This part centres the lower end of a column's ram in its outer tube and travels with it. The ram is steel tube, 108 mm outside with a 5 mm wall; the outer tube has a honed 118 mm bore. A keyway 10 mm wide runs the ram's whole length at 0 degrees. Over 406 mm of slow, dry set-up travel the guide takes up to 7.6 kN sideways, from a camera crane's tilting moment, and nothing hard may touch the honed bore. The yearly need is 12.

With 5 mm between ram and bore, the guide has to be a thin ring, and acetal slides dry on honed steel. It is turned, 50 mm high, which spreads 7.6 kN over 117.7 × 50 mm at 1.3 MPa.

The outside diameter is 117.7 mm, so it runs with 0.3 mm of play. The bore is 108.1 mm and slips over the ram. A 1 mm chamfer on the lower edge helps it into the tube.

Because it moves with the ram, it is screwed on. Three countersunk M5 screws at mid-height go into the ram's wall. Their countersinks are deep enough to put the heads below the sliding face, away from the bore: by 0.55 mm at their middle but, as they are flat and the face is round, by only 0.28 mm at the rim. The guide has to be replaced before it has worn that far. They sit at 30, 150 and 270 degrees, clear of the keyway.

CAD program (build123d, mm):

```python
"""Ram guide, about the ram's axis, with 0 degrees along x. It is drawn at its height in the crane: the ram's lower end is at z = 420."""

from build123d import *

COLUMN_D = 130
COLUMN_WALL = 6
RAM_D = 108
RAM_Z = 420
GUIDE_H = 50
X = Vector(1, 0, 0)
Z = Vector(0, 0, 1)
ABOVE, BELOW = (Align.CENTER, Align.CENTER, Align.MIN), (Align.CENTER, Align.CENTER, Align.MAX)
HERE = Location()
CLEARANCE = {3: 3.4, 4: 4.5, 5: 5.5, 6: 6.6, 8: 9, 10: 11, 12: 13.5}


def spots(way, *points):
    """Places on a face, with z along its outward normal and y up: a hole goes in there, and a screw's head bears there."""
    return [Location(Plane(origin=p, x_dir=X if abs(way.Z) > 0.5 else Z.cross(way), z_dir=way)) for p in points]


def ring_of(count, r, z, start=0, way=Z):
    return [Rot(0, 0, start + 360 * k / count) * spots(way, (r, 0, z))[0] for k in range(count)]


def under(places, depth):
    return [p * Pos(0, 0, -depth) for p in places]


def behind(places, depth):
    """The far ends of through holes, facing the other way."""
    return [p * Rot(180, 0, 0) for p in under(places, depth)]


def drilled(places, d, depth, point=False):
    with Locations(*places):
        Cylinder(d / 2, depth, align=BELOW, mode=Mode.SUBTRACT)
    if point:
        with Locations(*behind(places, depth)):
            Cone(d / 2, 0, 0.3 * d, align=ABOVE, mode=Mode.SUBTRACT)


def cleared(places, m, depth, sunk=False, below=0):
    """Clearance holes for screws of size m, plain or countersunk; below: how far the head lies under the face."""
    drilled(places, CLEARANCE[m], depth)
    if sunk:
        with Locations(*places):
            Cone(0.42 * m, 1.12 * m + below, 0.7 * m + below, align=BELOW, mode=Mode.SUBTRACT)


def turned(*profile, mode=Mode.ADD, at=HERE):
    """A body of revolution about z from (radius, z) corners."""
    add(at * Solid.revolve(Face(Wire.make_polygon([(r, 0, z) for r, z in profile])), 360, Axis.Z), mode=mode)


GUIDE_SCREWS = ring_of(3, COLUMN_D / 2 - COLUMN_WALL - 0.7, RAM_Z + GUIDE_H / 2, 30, X)

with BuildPart() as p:
    r = COLUMN_D / 2 - COLUMN_WALL - 0.15
    turned((RAM_D / 2 + 0.05, RAM_Z), (r - 1, RAM_Z), (r, RAM_Z + 1), (r, RAM_Z + GUIDE_H), (RAM_D / 2 + 0.05, RAM_Z + GUIDE_H))
    cleared(GUIDE_SCREWS, 5, 6)
    for place in GUIDE_SCREWS:
        turned((0, -5.6), (6.6, 1), (0, 1), at=place, mode=Mode.SUBTRACT)

result = p.part
```
